- Adapter that stays on a robot's tool flange while the gripper comes off and returns to the same place.
- Robot side, ISO 9409-1-50-4-M6: 31.5 H7 recess, 6 mm deep; four M6 threads on a 50 mm circle at 45°; 6 mm pin hole on the same circle at 90°.
- Gripper side: a housing 75 mm outside and 58 mm inside, with a skirt 72 mm inside that reaches 2 mm past its seating face.
- The gripper's four M4 screws come through at x = ±17.5, y = ±27 mm; a 3 mm dowel clocks it at x = 33, y = 0.
- Inside the housing, screw heads under a circuit board stand 0.75 mm past the seating face.
- Load: 12 kg at the finger tips, 146 mm from the gripper's seating face.
- Keep it short, since its height adds to the robot's lever.
- 800 a year.

Both sides centre on round fits, so I turn the part from 6061-T6 and drill it afterwards. A 31.42 mm pilot, 4 mm long, enters the robot's recess. A 72 mm register on the other side takes the gripper's skirt. The step below it is 2.2 mm down for a 2 mm skirt, so the gripper seats on its face and not on its skirt.

Height comes from the M6 screws. With 4.5 mm of metal under their heads and 6 mm heads sunk 0.5 mm below the face, the disc is 11 mm thick. A recess 1.5 mm deep clears the board's screw heads.

The gripper's M4 threads go right through, outside the recess. The tip load gives 118 N × 146 mm = 17 N m, or about 250 N on each screw across the narrower spacing.

A pressed 6 mm pin clocks the coupling on the robot, and a 3 mm dowel clocks the gripper on the coupling.

The model, in build123d:

```python
"""Gripper coupling. It stays on the robot's flange; the closed gripper comes off it with four screws."""

from math import cos, radians, sin
from types import SimpleNamespace as Sizes
from build123d import *

WRIST_STEP = 106  # J4 to J6
FLANGE_STEP = 113.15  # J5 to the tool flange
CLEARANCE = {2: 2.4, 2.5: 2.9, 3: 3.4, 4: 4.5, 5: 5.5, 6: 6.6, 10: 11}  # ISO 273, medium
COUNTERBORE = {3: 6.5, 4: 8, 5: 10, 6: 11}
SLIP = 0.02  # a side: spigots and bonded seats
PRESS = 0.01  # a side
LEAD_IN = 0.5
DOWEL = Sizes(d=3, length=8, depth=4, hole=4.5)  # clocks the tool flange, the camera and the gripper's parts
SMALL_SEAM_PIN = Sizes(d=3, length=8, depth=3.5)
WRIST_SEAM = Sizes(name="Wrist", r=44, width=9, spigot=37.5, screw=3, length=12, count=16, pin=SMALL_SEAM_PIN)
WALL = 4.5
BEARING_WIDTH = 7
BEARING_PROUD = 1.5
WAVE_SPRING = 0.8  # its preload outweighs the wave generator's thrust
SEAL_WIDTH = 4
RATCHET, LINING, PRESSURE_PLATE, CLUTCH_SPRING, CLUTCH_WIDTH = 2, 1, 1.5, 8, 5
SHIMS = 2  # the middle of the pack's range
CATCH = Sizes(d=10, length=8.5, hollow=6, hollow_depth=6.5, gap=1, play=0.04, offset=3)  # gap: released pin to ratchet; offset: to the solenoid's axis
BLOCK = Sizes(height=10, floor=1, boss=7.5, foot=5, vent=2, screw=5, length=18, dowels=10, dowel=4, dowel_length=12)
CARRIER_POST = 20
BOARD_POST = 5
CARRIER = 4
ENCODER_RING = 3
RING_HUB = Sizes(height=0.4, end_play=0.4, puller=2)  # the output encoder's ring; its hub faces the tube bearing's inner ring alone


def module(**given):
    """A size of joint module, with the levels and radii that follow from its catalogue parts."""
    j = Sizes(**given)
    j.race = j.collar + j.spline_width
    j.hat = j.race + j.race_width
    j.plate = j.hat + j.hat_width
    j.floor = j.plate + j.plate_width
    j.stack = j.floor + 1 + j.winding
    j.stack_end = j.stack + j.stack_length
    j.deck = j.stack_end + j.winding + 1
    j.front_bearing = j.collar + BEARING_PROUD - BEARING_WIDTH
    j.front_seal = j.front_bearing - WAVE_SPRING - SEAL_WIDTH
    j.cam = j.collar + BEARING_PROUD + 0.5
    j.rear_bearing = j.floor - SEAL_WIDTH - 2 - BEARING_WIDTH
    j.stub = j.floor + 1
    j.ratchet = j.deck + BLOCK.height + CATCH.gap
    j.clutch = j.ratchet - LINING - 2 * PRESSURE_PLATE - CLUTCH_SPRING - SHIMS
    j.clip = j.ratchet + RATCHET + LINING + PRESSURE_PLATE
    j.carrier = j.deck + CARRIER_POST
    j.shaft_end = j.carrier - 0.5
    j.output_ring = j.carrier + CARRIER + RING_HUB.end_play
    j.tube_end = j.output_ring + RING_HUB.height + ENCODER_RING
    j.board = j.carrier + CARRIER + BOARD_POST
    j.well = j.deck + j.pillar
    j.stub_r, j.rotor_seat, j.clutch_seat, j.flats = j.journal - 2, j.journal - 0.25, j.journal - 1.5, j.journal - 2.5
    j.clutch_r = j.clutch_seat + CLUTCH_WIDTH
    j.catch = j.clutch_r + 1 + BLOCK.boss
    j.solenoid = j.catch + CATCH.offset
    j.track, j.ring_seat, j.lead_hole = j.journal + 2.5, j.steady - 0.5, j.steady + 0.5
    j.room = j.r - WALL
    j.board_r = j.post_circle + 4
    j.way = (j.stator + 4 + j.room) / 2  # the harness passes the stator here
    return j


WRIST = module(  # strain wave size 17, 60 mm motor, bearings 6805
    name="Wrist", seam=WRIST_SEAM, r=45.5, length=124, split=90, slant=21, band=6, cap_edge=10, crown=27,
    size=17, ratio=100, rated=39, peak=54, speed=180, watts=180, clutch_newtons=120, slip=0.7, bearing_newtons=70,
    reducer=40, race_r=31.5, spline=30, cup=21, collar=6, spline_width=6.5, race_width=17, hat_width=2.5, plate_width=5, cam_width=6,
    screw=3, outer_circle=37, outer_count=8, outer_length=30, inner_circle=27, inner_count=8, inner_length=20, inner_seat=-3,
    stator=30, rotor=18, stack_length=16, winding=4, bearing="6805", journal=12.5, bearing_r=18.5, seal=16, nose=11, nose_seal=14, hollow=9, stub_press=0.025, tube=9, tube_bore=7,
    steady_bearing="F6703", steady=8.5, steady_r=11.5, steady_flange=(12.25, 0.8), brake_turn=120, reader_turn=205, notch_turn=240,
    post_circle=35.5, pillars=(60, 180, 300), pillar=50, carrier_posts=(28, 152, 265), board_posts=(77, 163, 283), power_lead=2.9, motor_lead=2.6,
    grams=Sizes(spline=70, inner=160, outer=220, cup=55, cam=130, stator=210, rotor=45))
WRIST_NECK = Sizes(joint=WRIST, seam=WRIST_SEAM, z=50, reach=WRIST_STEP - 50, flare=0, blend=(2, 10), step=4.5)
WRIST.sockets = {"tube power": (24, 262), "neck power": (24, 308), "motor": (29, 46), "tube bus": (23, 170), "neck bus": (22, 80), "brake": (33, 148), "encoder": (32.5, 205)}
FLANGE = Sizes(face=FLANGE_STEP - WRIST_NECK.z, plate=10, edge=4, boss=31.5, circle=25, screw=6, recess=15.75, recess_depth=6, pin=6, pin_depth=7, pilot=3, hollow=14)
COUPLING = Sizes(r=37.5, height=11, pilot=4, play=0.04, head_seat=4.5, register=36, skirt=2, recess=1.5, dowel=33, gland_z=23, gland=6)
GRIP = Sizes(height=35, roof=5, room=29, edge=5, screws=(17.5, 27), head_seat=4, palm_screws=(23, 11), palm_dowel=(-28, 11), boss=12, boss_height=3,
             palm_half=15, slot=7.3, palm_top=79, palm_neck=19, bridge_half=12, palm_boss=11, pin=5, bush=7, stub=10, close=46.1)
DOWN = (Align.CENTER, Align.CENTER, Align.MAX)


def polar(r, angle):
    return r * cos(radians(angle)), r * sin(radians(angle))


def outline(points, plane=Plane.XZ):
    """A closed sketch through points; on XZ it is the half section (r, z) of a turned piece."""
    area = sum(a[0] * b[1] - a[1] * b[0] for a, b in zip(points, [*points[1:], points[0]]))
    with BuildSketch(plane) as sketch:
        Polygon(*(points if area > 0 else points[::-1]), align=None)
    return sketch.sketch


def facing(at, out):
    """The mouth of a hole, or the seat of a screw: z points out of the metal."""
    return Location(Plane(at, z_dir=out))


def steps(count, half=False):
    return [360 * (k + 0.5 * half) / count for k in range(count)]


def bolt_circle(r, angles, z, way=1):
    return [facing((*polar(r, a), z), (0, 0, way)) for a in angles]


def corners(place, z, way=1):
    return [facing((sx * place[0], sy * place[1], z), (0, 0, way)) for sx in (-1, 1) for sy in (-1, 1)]


def bore(d, depth):
    Cylinder(d / 2, depth, align=DOWN, mode=Mode.SUBTRACT)


def reamed(d, depth):
    bore(d, depth)
    bore(d - 0.2, depth + 0.6)


def dowel_seat():
    reamed(DOWEL.d - 2 * PRESS, DOWEL.depth)


def tool_screws(z):
    return bolt_circle(FLANGE.circle, steps(4, half=True), z)


def tool_pin(z):
    return bolt_circle(FLANGE.circle, (90,), z)


def coupling_section():
    back, pilot, register = -COUPLING.height, FLANGE.recess - COUPLING.play, COUPLING.register - SLIP
    step = -COUPLING.skirt - 0.2
    return [(0, back - COUPLING.pilot), (pilot - LEAD_IN, back - COUPLING.pilot), (pilot, back - COUPLING.pilot + LEAD_IN), (pilot, back), (COUPLING.r - LEAD_IN, back), (COUPLING.r, back + LEAD_IN),
            (COUPLING.r, step), (register, step), (register, -LEAD_IN), (register - LEAD_IN, 0), (GRIP.room, 0), (GRIP.room, -COUPLING.recess), (0, -COUPLING.recess)]


def coupling_dowel(way):
    return facing((COUPLING.dowel, 0, 0), (0, 0, way))


with BuildPart() as coupling:
    revolve(outline(coupling_section()), Axis.Z)
    with Locations(*tool_screws(0)):
        bore(CLEARANCE[FLANGE.screw], COUPLING.height)
        bore(COUNTERBORE[FLANGE.screw], COUPLING.height - COUPLING.head_seat)
    with Locations(*tool_pin(0)):
        bore(FLANGE.pin - 2 * PRESS, COUPLING.height)
    with Locations(*corners(GRIP.screws, 0)):
        bore(4, COUPLING.height)
    with Locations(coupling_dowel(1)):
        dowel_seat()

result = coupling.part
```
